- The part holds one wheel's drive unit at the corner of a thin-walled mild-steel robot body.
- Datum: the wheel's axle. The body's underside is 47 mm below and its rim 45 mm above. The side wall ends 50 mm to one side, and the end wall's outer face is 50 mm to the other.
- The drive enters from outside, motor first: 80 mm square, 104 mm over its corners.
- Its locating boss is 82 mm square with 12 mm corner radii and reaches 9.5 mm in from the seat.
- Its flange, 100 x 90 mm and 7.5 mm thick, has M6 screws at (±44, ±39.5), 20 mm long on 1.6 mm washers.
- A 1.5 mm O-ring lies round the boss under the flange.
- Loads: 80 N m of drive torque and 157 N m of tilt.
- Wet, dusty sites. 400 a year.

Thin sheet can't hold tapped threads or stay flat under a drive flange, so this corner of the wall becomes a 12 mm S235 plate that welds to its neighbours.

It is laser-cut with a small window. Once the body is welded, the face is milled down by 0.5 mm, and window and threads are cut in the same setting. Welding distortion then doesn't reach the axle.

The window is 82.2 mm square with 12.1 mm corners: 0.1 mm of play round the boss, and room for the motor's corners. A 2 mm chamfer at its mouth forms the O-ring's gland, so no groove is needed.

The 11.5 mm that remains gives each M6 screw 10.9 mm of thread. The tilt adds 157 N m / 0.079 m / 2 = 990 N a screw, small beside a preload of 8.3 kN.

The seat stays unpainted, so that the clamped joint can't settle; anaerobic flange sealant keeps rust off it. The threads run through into the body outside the O-ring, so the screws go in with thread lock, which seals them.

The part in FreeCAD (millimetres):

```python
"""Axle pad. Floor, end wall, side wall and the body's top flange are welded to its four edges; face, window and threads are cut after that.

x runs along the side wall, y up, z outward along the axle; z = 0 is the side wall's inner face, and the pad starts 2 mm further in.
The adaptor is the piece of the drive unit that has the locating boss and the flange.
"""

import math

import FreeCAD as App
import Part
from FreeCAD import Vector

DECK_L, DECK_W = 695, 384
WHEELBASE = 595
AXLE_Z = 197  # the tyre's radius
CORNERS = {"front left": (1, -1), "rear left": (1, 1), "rear right": (-1, 1), "front right": (-1, -1)}
TUB_Z, TUB_H = 150, 92  # ground clearance, depth
SHEET, BEND_R = 2, 2
INNER_X = DECK_W / 2 - SHEET
PAD_W, PAD_PLATE, PAD_FACING = DECK_L - WHEELBASE, 12, 0.5  # an axle pad is the whole wall at its corner
PAD_X = INNER_X - BEND_R
SQUARE, SQUARE_R = 82, 12  # the section of the adaptor, and of the gearhead's flange
PAD_Z = PAD_X - INNER_X
SEAT_Z = PAD_Z + PAD_PLATE - PAD_FACING  # the pad's face, on which the adaptor sits
PAD_PLAY, GLAND_CHAMFER = 0.1, 2  # round the adaptor's boss; the window's lead-in is the gland of an O-ring, squeezed 18%
MOUNTS = [(a * 44, b * 39.5) for a, b in CORNERS.values()]  # M6


def square_sketch(grow=0.0):
    """The adaptor's section, grown all round."""
    half, r = SQUARE / 2 + grow, SQUARE_R + grow
    c = half - r  # the corner arc's centre, in x and y
    m = c + r * math.sqrt(0.5)  # the arc's midpoint
    side = Part.LineSegment(Vector(half, -c, 0), Vector(half, c, 0)).toShape()
    corner = Part.Arc(Vector(half, c, 0), Vector(m, m, 0), Vector(c, half, 0)).toShape()
    edges = []
    for angle in (0, 90, 180, 270):
        edges += [e.rotated(Vector(0, 0, 0), Vector(0, 0, 1), angle) for e in (side, corner)]
    return Part.Face(Part.Wire(edges))


height = SEAT_Z - PAD_Z
pad = Part.makeBox(PAD_W, TUB_H, height, Vector(-PAD_W / 2, TUB_Z - AXLE_Z, PAD_Z))
window = square_sketch(PAD_PLAY).translated(Vector(0, 0, PAD_Z)).extrude(Vector(0, 0, height))
pad = pad.cut(window)  # the motor passes through

# the window's edges on the pad's face
rim = [
    e for e in pad.Edges
    if abs(e.CenterOfMass.z - SEAT_Z) < 0.01
    and max(abs(e.CenterOfMass.x), abs(e.CenterOfMass.y)) < SQUARE / 2 + 1
]
pad = pad.makeChamfer(GLAND_CHAMFER, rim)

holes = [Part.makeCylinder(3, height + 2, Vector(x, y, PAD_Z - 1)) for x, y in MOUNTS]  # M6
pad = pad.cut(holes)

result = pad
Part.show(result)
```
